A Hall sensor on a circuit board measures the current in a copper bar above it. It reads the field across the bar, along the board's surface. A second bar nearby carries the same current back and would disturb it.

- Bar: 30 wide, 4 thick, up to 290 A; its underside is 8 above the board.
- Sensor: on the board, under the bar's centre line.
- Return bar: parallel, 60 to one side.
- Along the bar, measured from the sensor: a bend begins 11 away on one side, a screw terminal 14 away on the other.
- Must stay clear of the board, and keep the reading proportional to the current.
- Quantity: 20,000 a year.

Iron on three sides of the bar does both jobs: it leads the bar's own field straight across the open side, where the sensor is, and takes up the field of the return bar. So the part is a U of electrical steel, blanked from 0.5 sheet and folded twice.

Its inside width is 31, an easy fit over the 30 mm bar, to whose upper face it is glued, as the bar stands upright once the inverter hangs on its wall. The legs are 10.5 long. They reach 6.5 below the bar and end 1.5 above the board, with the sensor's field between them.

Across a 31 mm gap, 290 A gives a mean of μ0 × 290 / 0.031 = 12 mT. The legs are small beside that gap, so the field sags between them, to roughly 7 mT at the sensor: 4 from the bar itself and 3 from the steel.

Most of the steel's flux spreads round the outsides and ends of the legs, and the sheet has to carry it all. Taken as a flat strip of 53 x 13 x 0.5, it has a demagnetising factor of about 0.004. Some 200 of the 290 ampere-turns act along it, which is μ0 × 200 / 0.053 = 4.7 mT and puts 4.7 mT / 0.004 = 1.2 T in the sheet. Electrical steel begins to saturate at about 1.4 T, so the reading should stay proportional up to 290 A, but with little in hand. This estimate is rough: measure the reading against the current up to 290 A on the first shields, and if it droops, take 1 mm sheet, which about halves the flux density. A length of 13 along the bar keeps clear of both the bend and the terminal.

The model, in FreeCAD:

```python
"""Sensor shield. A U of core steel over the copper bar, whose upper face is z = 0. It leads the bar's field across the sensor between its legs, and keeps the return bar's out."""

import FreeCAD as App
import Part
from FreeCAD import Vector

BAR_W = 30
SHIELD_T = 0.5
SHIELD_L = 13
SHIELD_H = 10.5


def rounded_block(width, top, radius):
    """Block from the feet of the legs up to top, with its two long upper edges rounded."""
    block = Part.makeBox(width, SHIELD_L, top + SHIELD_H, Vector(-width / 2, -SHIELD_L / 2, -SHIELD_H))
    edges = [e for e in block.Edges
             if abs(e.CenterOfMass.z - top) < 1e-6 and abs(abs(e.CenterOfMass.x) - width / 2) < 1e-6]
    return block.makeFillet(radius, edges)


outside = rounded_block(BAR_W + 4 * SHIELD_T, SHIELD_T, 2 * SHIELD_T)
inside = rounded_block(BAR_W + 2 * SHIELD_T, 0, SHIELD_T)
shield = outside.cut(inside)

result = shield
Part.show(result)
```
